A gripper's head is open on top, where a 10 mm slot runs along x through its full 50 mm length; this part closes it, and 800 a year are needed. With the head's top face as z 0, it is held by four M2.5 socket screws at x ±18.2, y ±10.1, and two jaws 9.95 mm wide stand up through it with their inner faces at x ±16.3 and swing outward to level. Moving parts inside rise to z −1.2, and a customer's M6 stop screw on the centre line may have to halt them with 200 N; the head is 27.6 mm thick with ends of 40 mm radius, and nothing may stand above the cover's top face.

The plate has to hold a stop screw, let two jaws through and sit square on the slot. I mill it from 6061-T6 flat bar and anodise it. It is 4.8 mm thick, which with the tongue below gives the M6 thread five turns; the 200 N then shares out as 50 N per cover screw.

Its outline follows the head, so no edge stands out. Two notches, 10.2 mm wide and open at the ends, leave the jaws 0.12 mm on each side and let them swing out freely. Underneath, a tongue 9.8 mm wide drops 0.5 mm into the slot and locates the plate across it; 0.7 mm remains above the moving parts. Counterbores 2.6 mm deep sink the 2.5 mm screw heads below the surface and leave 2.2 mm of metal under them.

The model, in build123d:

```python
"""Cover."""

import math
from itertools import zip_longest
from build123d import *

DRILL_POINT = 140
EDGE = 0.2  # edge break
HEAD_W = 50
HEAD_T = 27.6
HEAD_END_R, HEAD_CORNER_R = 40, 0.5
COVER_T, NOTCH_X, NOTCH_W = 4.8, 12.3, 10.2
TONGUE_W, TONGUE_H = 9.8, 0.5  # locates the cover in the jaw slot
SCREW_X = 18.2
SCREW_Y = 10.1
SCREW_CLEAR, SCREW_CBORE, SCREW_CBORE_DEPTH = 2.7, 5, 2.6
STOP_M = 6
SIDES = (1, -1)
SCREW_PLACES = [(i * SCREW_X, j * SCREW_Y) for i in SIDES for j in SIDES]
UP = (Align.CENTER, Align.CENTER, Align.MIN)
DOWN = (Align.CENTER, Align.CENTER, Align.MAX)


def stepped_hole(*steps, point=True, mouth=0, sink=0):
    """The room of a hole that runs down from z = 0 in steps of (diameter, depth); mouth chamfers the first step and sink the second."""
    outline, top = [(0, 0)], 0
    for (d, depth), bevel in zip_longest(steps, (mouth, sink)[:len(steps)], fillvalue=0):
        if bevel:
            outline.append((d / 2 + bevel, -top))
        outline += [(d / 2, -top - bevel), (d / 2, -depth)]
        top = depth
    outline.append((0, -top - point * steps[-1][0] / 2 / math.tan(math.radians(DRILL_POINT / 2))))
    with BuildPart(mode=Mode.PRIVATE) as hole:
        with BuildSketch(Plane.XZ):
            Polygon(*outline, align=None)
        revolve(axis=Axis.Z)
    return hole.part


def head_outline():
    """Plan of the head and its cover: flat faces, curved ends."""
    with BuildSketch(mode=Mode.PRIVATE) as outline:
        Rectangle(HEAD_W + 2, HEAD_T)
        for side in SIDES:
            with Locations((side * (HEAD_W / 2 - HEAD_END_R), 0)):
                Circle(HEAD_END_R, mode=Mode.INTERSECT)
        fillet(outline.vertices(), HEAD_CORNER_R)
    return outline.sketch


with BuildPart() as cover:
    with BuildSketch():
        add(head_outline())
    extrude(amount=COVER_T)
    chamfer(cover.edges().filter_by(Plane.XY), EDGE)
    Box(2 * NOTCH_X, TONGUE_W, TONGUE_H, align=DOWN)
    with GridLocations(2 * NOTCH_X + HEAD_W, 0, 2, 1):
        Box(HEAD_W, NOTCH_W, COVER_T, align=UP, mode=Mode.SUBTRACT)
    with Locations(*[(x, y, COVER_T) for x, y in SCREW_PLACES]):
        add(stepped_hole((SCREW_CBORE, SCREW_CBORE_DEPTH), (SCREW_CLEAR, COVER_T), point=False, mouth=EDGE), mode=Mode.SUBTRACT)
    Hole(STOP_M / 2)

result = cover.part
```
